- Closes the well in the top of a robot's inner link, over the shoulder joint's screws, against dust and dropped screws.
- Datum: the shoulder axis and the link's top face.
- The link is a painted aluminium casting. Round the well, which is 92 mm across, it has a recess 111 mm across and 3.1 mm deep.
- Four M3 threads, 6.5 mm deep, open in the recess's floor on a 100 mm circle, at 45° to the link's length.
- The highest screw head in the well lies 6.9 mm below the recess's floor.
- Nothing may stand above the link's top, which is wiped down.
- It carries no load. The room is dry.
- It comes off for access to the joint.
- 600 a year.

A flat disc does this job, so it is laser cut from 5052 sheet and needs no die. It takes the same paint as the casting.

The sheet is 2.5 mm thick. Bare, in a 3.1 mm recess, sheet of 3.04 mm would end 0.06 mm below the link's top, but the paint takes more than that. With coats of 0.06 mm on both its faces, on the recess's floor and on the link's top, it would reach 3.22 mm against 3.16 mm, so its edge would stand 0.06 mm proud and could catch the cloth. Sheet of 2.5 mm reaches 2.68 mm with the same coats and ends 0.48 mm below the top, which also leaves room for sheet 0.1 mm over its size. The diameter is 110.4 mm, which leaves 0.3 mm all round for paint and for lifting it out.

The screw heads may not stand proud either, so the four 3.4 mm holes are countersunk to 6.8 mm for M3. The countersink is 1.7 mm deep and leaves 0.8 mm of straight hole under it. Screws 8 mm long enter the link's 6.5 mm threads by 5.5 mm. The holes are drilled in a jig on the 100 mm circle.

The disc rests on a ledge 9.5 mm wide and clears the screw heads below without any forming.

CAD program (build123d, mm):

```python
"""Shoulder cap. The z axis is the shoulder's, and z = 0 is the cap's underside, on the recess's floor; its outer face is up."""

import math
from typing import NamedTuple
from build123d import *

class Holes(NamedTuple):
    """Like holes: their mouths, the way into the metal, and drill, tap, ream or slot."""
    name: str
    points: list
    way: tuple
    kind: str
    d: float
    depth: float
    blind: bool = False
    counterbore: tuple = (0, 0)  # across, deep
    countersink: float = 0
    pitch: float = 0  # where it isn't the coarse one


DOWN = (0, 0, -1)
PITCH = {3: 0.5, 4: 0.7, 5: 0.8, 6: 1, 10: 1.5}
CLEAR = {3: 3.4, 4: 4.5, 5: 5.5, 8: 9}
RUN_OUT = 2.5  # pitches of drilled hole under a blind thread
SKIN_T = 2.5  # leaves room for paint in the link's 3.1 mm recess
SUNK_D = 6.8  # countersink for ISO 10642 M3
CAP_D = 111
CAP_PCD = 100
SKIN_GAP = 0.3


def tan(degrees):
    return math.tan(math.radians(degrees))


def polar(r, degrees, z=0, x=0):
    return (x + r * math.cos(math.radians(degrees)), r * math.sin(math.radians(degrees)), z)


def circle_of(count, pcd, z=0, start=0, x=0):
    return [polar(pcd / 2, start + 360 * k / count, z, x) for k in range(count)]


CAP_HOLES = Holes("cap", circle_of(4, CAP_PCD, SKIN_T, 45), DOWN, "drill", CLEAR[3], SKIN_T, countersink=SUNK_D)
ON_BASE = (Align.CENTER, Align.CENTER, Align.MIN)


def outline(points, plane=Plane.XZ):
    with BuildSketch(plane) as sketch:
        with BuildLine():
            Polyline(*points, close=True)
        make_face()
    return sketch.sketch


def disc(d, z0, z1, x=0, y=0, mode=Mode.ADD):
    with Locations((x, y, min(z0, z1))):
        Cylinder(d / 2, abs(z1 - z0), align=ON_BASE, mode=mode)


def pitch_of(holes):
    return holes.pitch or PITCH[holes.d]


def pilot_of(holes):
    """Size and depth of the drill that comes first."""
    if holes.kind == "tap":
        return round(holes.d - pitch_of(holes), 1), holes.depth + RUN_OUT * pitch_of(holes)
    return (holes.d - 0.2, holes.depth + 1) if holes.kind in ("ream", "slot") else (holes.d, holes.depth)


def drill(*sets):
    """Cuts sets of holes. Blind ones end in the first drill's point."""
    for holes in sets:
        r, (wide, deep) = holes.d / 2, holes.counterbore
        if holes.countersink:
            points = [(holes.countersink / 2, 0), (r, holes.countersink / 2 - r)]
        else:
            points = [(wide / 2, 0), (wide / 2, deep), (r, deep)] if wide else [(r, 0)]
        points.append((r, holes.depth))
        if holes.blind:
            d, depth = pilot_of(holes)
            points += [(d / 2, holes.depth), (d / 2, depth)] if d < holes.d else []
            points.append((0, depth + d / 2 / tan(59)))
        else:
            points.append((0, holes.depth))
        cutter = Solid.revolve(outline([(0, 0), *points]).face(), 360, Axis.Z)
        with Locations(*[Plane(point, z_dir=holes.way) for point in holes.points]):
            add(cutter, mode=Mode.SUBTRACT)


with BuildPart() as cap:
    disc(CAP_D - 2 * SKIN_GAP, 0, SKIN_T)
    drill(CAP_HOLES)

result = cap.part
```
